Needed: the roof of a quadcopter's body, on which the battery is strapped. Datum is the centre of the controller stack, x right, y forward.

1. It rests on six posts at (±14.3, ±26.5) and (±9.4, −74), and on two nose frames with screws at (±13, 58.7) and (±13, 70.8), all M3 from above.
2. An action camera mount is screwed on from above with M3 at (0, 39.8) and (0, 61.2). Nobody can reach a nut underneath.
3. The battery weighs 7 N and may bear midway between posts. Allow for 5 g on landing.
4. A strap 20 mm wide goes round plate and battery near y −5. It must not slip along or be cut.
5. Light, non-conducting, cheap; used outdoors.
6. Yearly need: 500.

Bending between the middle posts sets the thickness. The battery's 7 N at the centre of a 53 mm span gives 93 N mm. Across the windows 17.6 mm of width remains, so 2 mm sheet has a section modulus of 11.7 mm³ and sees 8 MPa, or 40 MPa at 5 g. Phenolic laminate bears roughly 100 MPa, does not conduct, and is routed from sheet at low cost.

The outline follows the screws, up to 35 mm wide, with at least 1.5 mm of wall beside the post holes. Between y −19 and 8 it narrows to 30.6 mm. The strap sits in this waist, whose shoulders stop it after about 3.5 mm either way. Both outer edges are broken by 0.3 mm so that they do not cut it.

Three pairs of windows lighten the plate. Ten holes of 3.2 mm pass the screws, and two of 4.2 mm hold press nuts for the camera mount.

The model, in build123d:

```python
"""Top plate."""

from build123d import *

M3_CLEAR = 3.2
NUT_HOLE_D = 4.2
TOP_T = 2
EDGE_BREAK = 0.3
MID_POST, TAIL_POST = (14.3, 26.5), (9.4, -74)
TOP_CORNERS = [(0, -70.3, 2), (7, -79, 3.5), (13.6, -77, 3.5), (14.8, -50, 30), (17.4, -28, 10), (17.4, -23, 4), (15.3, -19, 4), (15.3, 8, 6), (17.6, 14, 6),
               (17.6, 35, 50), (16.2, 74.5, 3), (10.5, 74.5, 3), (5.5, 67, 4)]
TOP_WINDOWS = [[(8.7, -70.5, 1.1), (8.7, -52, 1.5), (3, -52, 1.5), (3, -63.5, 1.5)],
               [(5.5, -21, 1.1), (10, -17, 1.5), (10, -5, 1.1), (7, -5, 1.1)],
               [(2.8, -2, 1.2), (9.3, -2, 1.5), (9.3, 17, 3), (6.6, 22.5, 3), (6.8, 29, 2), (2.8, 34.5, 1.1)]]
CAGE_SCREW_X, CAGE_TOP_SCREWS = 13, (58.7, 70.8)
CLEVIS = (50.5, 54)
CLEVIS_SCREW_PITCH = 21.4


def outline(corners):
    """A polygon whose corners (x, y, radius) are rounded."""
    points = [c[:2] for c in corners]
    if sum(a[0] * b[1] - a[1] * b[0] for a, b in zip(points, points[1:] + points[:1])) < 0:
        points.reverse()
    with BuildSketch() as shape:
        Polygon(*points, align=None)
        for x, y, *radius in corners:
            if any(radius):
                fillet(shape.vertices().sort_by_distance((x, y, 0))[0], *radius)
    return shape.sketch


def mirrored(corners):
    return [(-x, *rest) for x, *rest in corners]


def symmetric(half):
    """The whole outline from its right half."""
    return outline(half + mirrored([c for c in reversed(half) if c[0]]))


def pair(point):
    return [point, *mirrored([point])]


def four(point):
    return pair(point) + pair((point[0], -point[1]))


def rim(part, *ends):
    """The outer edges of the lower (0) and upper (-1) face."""
    return [edge for end in ends for edge in part.faces().sort_by(Axis.Z)[end].outer_wire().edges()]


POSTS = four(MID_POST) + pair(TAIL_POST)
CAGE_TOP_BOLTS = [p for y in CAGE_TOP_SCREWS for p in pair((CAGE_SCREW_X, y))]
CLEVIS_BOLTS = [(0, CLEVIS[0] + way * CLEVIS_SCREW_PITCH / 2) for way in (-1, 1)]

with BuildPart() as plate:
    with BuildSketch():
        add(symmetric(TOP_CORNERS))
        for window in TOP_WINDOWS:
            add([outline(window), outline(mirrored(window))], mode=Mode.SUBTRACT)
    extrude(amount=TOP_T)
    chamfer(rim(plate, 0, -1), EDGE_BREAK)
    with Locations(*POSTS, *CAGE_TOP_BOLTS):
        Hole(M3_CLEAR / 2)
    with Locations(*CLEVIS_BOLTS):
        Hole(NUT_HOLE_D / 2)

result = plate.part
```
